Forearm rods of a delta robot hang on ball studs, which screw into aluminium parts. Datum is the ball's centre, with the stud along the axis. The mounting face is 22 mm away and has an M8 thread 16 deep.

The ball runs dry in a plastic socket, nominally 16 mm, that closes to about 15.91 once fitted. The socket's rim lies 2 mm past the centre on the stud's side, and its edge there is 17 across. It must tilt 50° every way without touching the stud, and so must its rod, 12 across, which starts 18 from the centre, square to the stud. The rod pulls and pushes with up to 560 N, square to the axis, reversing with every pick over two shifts. Studs get changed on site with ordinary spanners. We make 240 a year.

Tilt fixes the neck. At 50° the socket's edge comes within 3.9 mm of the axis, so a neck of 8 would touch; 7 just clears. There, 10 mm from the centre, 560 N gives 5,600 / 33.7 = 166 MPa, which tempered 420 stainless should bear in reversal.

At the mounting face the moment is 560 × 22 = 12 Nm. An M8 thread should not carry that alone, so the neck widens in a cone to a 15 mm collar that seats flat and still clears the rod by 0.4 at 50°. Tightened to 16 Nm, the collar takes the bending. Flats 13 across suit a common spanner, and a 6.2 relief with rounded corners lets the collar seat fully.

The stud is turned from both ends. The ball is induction hardened and ground to 15.86, since it rubs dry, and about 0.05 of play remains in the socket.

The part in CadQuery (millimetres):

```python
"""Ball stud. The ball's centre is the origin; the thread points along +z."""

import math
import cadquery as cq

STUD_SEAT = 22  # ball centre to the face that the stud bears on
BALL_D, BALL_PLAY, NECK_D, NECK_END, NECK_R = 16, 0.14, 7, 10, 2  # pressing the socket in takes up about 0.09 of the play
STUD_COLLAR_D = 15
STUD_COLLAR_L = 3
STUD_FLATS = 13
STUD_FLATS_L = 5
STUD_THREAD = 8
STUD_L = 13
STUD_CONE_D, STUD_CONE_END, STUD_RELIEF, RELIEF_R = 12, 17, (6.2, 2), 0.5

r, neck, collar, stud = (BALL_D - BALL_PLAY) / 2, NECK_D / 2, STUD_COLLAR_D / 2, STUD_THREAD / 2
throat, end = math.sqrt(r**2 - neck**2), STUD_SEAT + STUD_L
relief_r, relief_end, collar_z = STUD_RELIEF[0] / 2, STUD_SEAT + STUD_RELIEF[1], STUD_SEAT - STUD_COLLAR_L

ball = (
    cq.Workplane("XZ")
    .moveTo(0, -r)
    .threePointArc((r, 0), (neck, throat))
    .lineTo(neck, NECK_END)
    .lineTo(STUD_CONE_D / 2, STUD_CONE_END)
    .lineTo(collar, collar_z)
    .lineTo(collar, STUD_SEAT)
    .lineTo(relief_r, STUD_SEAT)
    .lineTo(relief_r, relief_end)
    .lineTo(stud, relief_end)
    .lineTo(stud, end - 1)
    .lineTo(stud - 1, end)
    .lineTo(0, end)
    .close()
    .revolve(360, (0, 0, 0), (0, 1, 0))
)
ball = ball.edges("%CIRCLE").filter(lambda e: abs(e.radius() - neck) < 1e-6).fillet(NECK_R)
ball = ball.edges("%CIRCLE").filter(lambda e: abs(e.radius() - relief_r) < 1e-6).fillet(RELIEF_R)

flats = (
    cq.Workplane("XY", origin=(0, 0, STUD_SEAT - STUD_FLATS_L))
    .pushPoints([(s * (STUD_FLATS / 2 + 2), 0) for s in (-1, 1)])
    .box(4, STUD_COLLAR_D, STUD_FLATS_L, centered=(True, True, False))
)

result = ball.cut(flats)
```
